Rain, spray and foam must not get in behind the control panel on a robot's side.

- Datum: the panel's centre.
- Panel: flat, 275 × 155 mm, corners of 8 mm radius.
- Behind it: a plastic shell with a window of 230 × 116.8 mm, corners of 12 mm radius. Switches and display reach through.
- Four M5 screws, at x ±127 and y ±67, draw the panel to the shell.
- The formed shell isn't perfectly flat, and the screws pull on thin plastic, so the seal must close under a light load.
- Outdoors, with sun and heat; opened for service.
- 40 a year.

A flat ring of sponge rubber makes up for the shell's unevenness. I choose closed-cell EPDM sponge of a soft grade, which stands weather and hot water, 2 mm thick. Half a turn of each M5 screw past first touch squeezes it by 0.4 mm to about 1.6 mm, a fifth of its thickness. At about 0.025 MPa over 14,000 mm² that takes 350 N in all, which doesn't strain the plastic. Solid rubber would take over 4 kN and bulge out at the edge.

With screws at the corners alone, the ring wouldn't seal midway along its long sides. The screws there are 254 mm apart, and under the sponge's 0.85 N/mm the 3 mm aluminium panel would bow by about 1.9 mm, far more than the squeeze. So the ring has two more 5.5 mm holes, at x 0 and y ±67, for two more M5 screws. That halves the span and cuts the bow to a sixteenth, about 0.12 mm, which leaves the sponge squeezed by nearly 0.3 mm. I ask the panel's designer for the same two holes, and the shell's designer for two more M5 nuts behind them.

The outside is 274 × 154 mm, half a millimetre inside the panel's edge, so nothing bulges into view. The opening is 235 × 120 mm. That leaves 2.5 mm to the shell's window at each end and 1.6 mm above and below, so no lip hangs in the way of the switches.

A band 17 to 19.5 mm wide is left. The six 5.5 mm screw holes lie within it, with rubber between them and the window, so water can't creep from a screw to the window between panel and shell. It could still follow the screw through the shell, as the nuts are open at the back. So each screw gets a bead of neutral silicone under its head, renewed whenever the panel has been opened. It is laser-cut from sheet: no die to pay for at 40 a year.

The part in CadQuery (millimetres):

```python
"""Panel gasket."""

import cadquery as cq

CLEAR = {3: 3.4, 4: 4.5, 5: 5.5, 6: 6.6, 8: 9, 10: 11, 12: 13.5, 16: 17.5, 20: 22}
PANEL_L = 275
PANEL_W = 155
PANEL_SCREWS = [(x, y) for x in (-127, 0, 127) for y in (-67, 67)]  # the middle pair keeps the panel from bowing off the ring
PANEL_GASKET = 2

opening = (
    cq.Workplane("XY")
    .rect(PANEL_L - 40, PANEL_W - 35)
    .extrude(PANEL_GASKET)
    .edges("|Z")
    .fillet(12)
)

gasket = (
    cq.Workplane("XY")
    .rect(PANEL_L - 1, PANEL_W - 1)
    .extrude(PANEL_GASKET)
    .edges("|Z")
    .fillet(8)
    .faces(">Z")
    .workplane()
    .pushPoints(PANEL_SCREWS)
    .hole(CLEAR[5])
    .cut(opening)
)

result = gasket
```
